- The turning outer shell of a quadcopter motor: it joins magnet ring, shaft and propeller, and must let air reach the windings.
- Heights are from the motor's mounting face.
- Shaft: 5.025 mm press seat, with a 7 mm collar that ends at 14.8.
- Steel ring: 26.76 mm outside, 9 mm high, from 4.2 to 13.2, bonded in. Magnets inside it, from 11.2 to 12.3 mm radius, end level with its top.
- Windings: reach 10.1 mm radius and height 14.3, and stand still.
- Propeller: 13 mm hub that sits at 18.5, clamped by a nut on the shaft.
- Screw ends under the rim reach height 2.5.
- Load: 0.22 N m; up to 38,850 rpm at 22.2 V.
- 1,500 aircraft with four motors each a year.

At nearly 39,000 rpm everything must run true, so skirt, ring seat and shaft bore are turned in one chucking. The material is 7075-T6: light, and strong enough for thin spokes.

The ring seat is 26.8 mm, which leaves 0.02 mm a side for adhesive. A shoulder bored to 23.4 mm stops both ring and magnets at their height. The skirt outside is only 0.4 to 0.6 mm thick, because the steel ring holds the magnets against their pull.

The hub is 3.7 mm high on the 5 mm bore. The propeller nut clamps it between propeller and shaft collar, so the press fit needn't carry the torque alone. Its ceiling at 14.8 mm clears the windings by 0.5 mm.

Five windows leave five spokes over the windings. Their walls slope outward by 30°, and a smaller window forks each spoke at the rim, which opens the crown further and saves weight.

CAD program (CadQuery, mm):

```python
"""Motor bell. Ring and magnets stop on its shoulder. The finished rotor is balanced to G6.3 with putty inside the ring's open end"""

import cadquery as cq

BELL_D, BELL_EDGE_D, BELL_Z, BELL_RIM_Z, BELL_TOP, BELL_SEAT_D = 28, 27.6, 4.2, 16.3, 18.5, 11
BELL_CEILING = 14.8
BELL_SHOULDER_D = 23.4
RING_D = 26.8
RING_H = 9
RING_TOP = BELL_Z + RING_H
SPOKES, SPOKE_SLOPE, BELL_WINDOW_R = 5, 30, 1.1
BELL_WINDOW = [(7.2, 2.3), (10.6, 4.1), (11.7, 0)]
FORK_WINDOW, FORK_WINDOW_R, FORK_FLOOR = [(9.4, 0), (12.8, 2.1)], 0.8, 14.5  # where each spoke forks at the rim
SHAFT_D = 5


def both_y(half):
    """The closed run of corners, from those on one side of the x axis."""
    points = [*((x, -y) for x, y in half), *((x, y) for x, y in reversed(half) if y)]
    return [*points, points[0]]


def level(z):
    return cq.Workplane("XY", origin=(0, 0, z))


def bell_window():
    """One of the five openings, at the bell's ceiling; its walls slope outward from there."""
    return (
        cq.Sketch()
        .polygon(both_y(BELL_WINDOW))
        .vertices("not >X").fillet(BELL_WINDOW_R)
        .reset()
        .vertices(">X").fillet(8)
        .reset()
    )


edge = BELL_EDGE_D / 2
bell = (
    cq.Workplane("XZ")
    .moveTo(edge, BELL_Z)
    .threePointArc((BELL_D / 2, (BELL_Z + BELL_RIM_Z - 0.5) / 2), (edge, BELL_RIM_Z - 0.5))
    .lineTo(edge - 0.5, BELL_RIM_Z)
    .lineTo(BELL_SEAT_D / 2, BELL_TOP)
    .lineTo(SHAFT_D / 2, BELL_TOP)
    .lineTo(SHAFT_D / 2, BELL_CEILING + 0.3)
    .lineTo(SHAFT_D / 2 + 0.3, BELL_CEILING)
    .lineTo(BELL_SHOULDER_D / 2, BELL_CEILING)
    .lineTo(BELL_SHOULDER_D / 2, RING_TOP)
    .lineTo(RING_D / 2, RING_TOP)
    .lineTo(RING_D / 2, BELL_Z)
    .close()
    .revolve(360, (0, 0, 0), (0, 1, 0))
)

window = level(BELL_CEILING).placeSketch(bell_window()).extrude(BELL_TOP - BELL_CEILING + 0.1, taper=-SPOKE_SLOPE)
fork_window = cq.Sketch().polygon(both_y(FORK_WINDOW)).vertices().fillet(FORK_WINDOW_R).reset()
fork = level(FORK_FLOOR).placeSketch(fork_window).extrude(BELL_TOP - FORK_FLOOR)

for k in range(SPOKES):
    bell = bell.cut(window.rotate((0, 0, 0), (0, 0, 1), k * 360 / SPOKES))
    bell = bell.cut(fork.rotate((0, 0, 0), (0, 0, 1), (k + 0.5) * 360 / SPOKES))

result = bell
```
